Two of these hold a vehicle's rocking rear axle under its steering turntable, one in front and one behind. The datum is the axis of a fixed 60 mm pin, 121 mm below the turntable's flat underside. The pin has a 110 mm flange that lies on the part's outer face, with three M10 screws on an 86 mm circle, each reaching 18 mm in. A 100 mm thrust washer runs on the inner face. Beyond it the axle's 38 mm long bush bears on the pin, with its middle 22.5 mm from that face. The wheel uprights swing 205 mm to either side of the pin. Worst loads on one part are about 25 kN vertically and 5 kN along the pin, when the drive pushes at full pressure. Road dirt and scale are constant. 12 pieces a year.

The force along the pin tries to fold the part over at the turntable, so it is widest there. A 40 mm S355 plate, 200 mm wide at the top, sees 5,000 × 121 / (200 × 40² / 6) = 11 MPa at the weld. The vertical load presses up on the pin 22.5 mm inside the inner face, so 42.5 mm from the middle of the plate. It bends the plate the other way, with 25,000 × 42.5 / (200 × 40² / 6) = 20 MPa at the weld. On the pin's seat it gives 25,000 / (60 × 40) = 10 MPa on average. The pin's tilting adds 6 × 25,000 × 42.5 / (60 × 40²) = 66 MPa at the inner edge, about 77 MPa in all.

These stresses are low. The thickness mainly gives the pin a long seat and the three M10 threads their full 18 mm.

Below and beside the pin the plate reaches at least 65 mm, so the 110 mm flange lies fully on it. The lower corners are rounded to 50 mm. The blank is flame-cut. The pin holes of both hangers are bored in line only after welding, because welding would pull finished holes out of line.

CAD program (CadQuery, mm):

```python
"""Axle hanger."""

import cadquery as cq

PIN_BOLT_RIM = 13
BOX = 120  # cross members
DECK_Z = 800
SLEW_PLATE_T = 30
SEAT_DEPTH = 3
SLEW_Z = DECK_Z - BOX - SLEW_PLATE_T
SLEW_H = 50
SLEW_STEP = 10
TABLE_T = 27
TABLE_Z = SLEW_Z + SEAT_DEPTH - SLEW_H - SLEW_STEP - TABLE_T
ROCK_Z = 445
HANGER_W = 200
HANGER_T = 40
HANGER_R = 65
LINK_PIN = 60


hanger = (
    cq.Workplane("XY")
    .polyline([
        (HANGER_R, -HANGER_R),
        (HANGER_W / 2, TABLE_Z - ROCK_Z),
        (-HANGER_W / 2, TABLE_Z - ROCK_Z),
        (-HANGER_R, -HANGER_R),
    ])
    .close()
    .extrude(HANGER_T)
    .edges("|Z").edges("<Y").fillet(50)
    .faces(">Z").workplane(origin=(0, 0, HANGER_T))
    .hole(LINK_PIN)
    .polarArray(LINK_PIN / 2 + PIN_BOLT_RIM, 0, 360, 3)
    .hole(10)
)

result = hanger
```
